A spraying drone carries its satellite antenna and compass on a short mast, away from the power leads. Please design the piece that holds the mast on one arm.

The arm is a round, painted casting there, 30 mm in diameter and level. Take its axis as datum. The mast stands upright on a foot with an M8 stud, 11 mm long, under an 18 mm flange. The flange's seat belongs 27 mm above the axis. A spray hose runs below the arm, with its upper side 30 mm under the axis, so stay above 29 mm there. Along the arm there are 35 mm to use.

Mast and antenna weigh under 0.1 kg, but the rotors shake the arm at 57 to 78 Hz. The arm must not be drilled. The mast's heading is set after its foot is tight. We need 200 a year, for outdoor use with farm chemicals.

Since the arm can't be drilled, the piece grips it as a split ring. Its outline is the same all along the arm, so it can be a 27 mm slice of 6061-T6 extrusion. A year's need is about 6 m of bar.

The bore is 30.15 mm and the ring 35 mm outside. Two jaws hang below with a 1.5 mm slit between them, and one M3 screw draws them together. They end 25.5 mm under the axis, clear of the hose.

On top a tapering block rises to the seat at 27 mm. From there to the bore is 11.9 mm of metal, tapped M8 right through, so the 11 mm stud ends about 1 mm short of the arm's paint. The seat is 16 mm wide, so the foot's flange overhangs it by 1 mm on each side.

CAD program (CadQuery, mm):

```python
"""Mast clamp. The arm's axis is the z axis, and x points up to the mast."""

import cadquery as cq

TUBE_D = 30
BARREL_D = 35
SLIT_W = 1.5
JAW = 6.5
PINCH = 4
STUD_D = 8
MAST_CLAMP_L = 27
MAST_SEAT = 27


def clamp_ring(bore, outside, body, length):
    """A clamp's extrusion: a ring on its body, with the block for two jaws toward -x."""
    block_l = outside / 2 + 2 * PINCH
    jaws = (
        cq.Workplane("XY", origin=(-block_l / 2, 0, 0))
        .box(block_l, 2 * JAW, length)
        .edges("|Z")
        .fillet(1)
    )
    return (
        cq.Workplane("XY")
        .cylinder(length, outside / 2)
        .union(body)
        .union(jaws)
        .cut(cq.Workplane("XY").cylinder(length, bore / 2))
    )


def clamp_of(ring, outside, length):
    slit = cq.Workplane("XY", origin=(-outside / 2, 0, 0)).box(outside, SLIT_W, length)
    screw = cq.Workplane("XZ", origin=(-outside / 2 - PINCH, 0, 0))
    return (
        ring.cut(slit)
        .cut(screw.circle(3.4 / 2).extrude(-JAW))
        .cut(screw.circle(3 / 2).extrude(JAW))
    )


body = (
    cq.Workplane("XY", origin=(0, 0, -MAST_CLAMP_L / 2))
    .polyline([(10, -10), (MAST_SEAT, -8), (MAST_SEAT, 8), (10, 10)])
    .close()
    .extrude(MAST_CLAMP_L)
)
ring = clamp_ring(TUBE_D + 0.15, BARREL_D, body, MAST_CLAMP_L)
blank = clamp_of(ring, BARREL_D, MAST_CLAMP_L)
stud = cq.Workplane("YZ").circle(STUD_D / 2).extrude(MAST_SEAT)

result = blank.cut(stud)
```
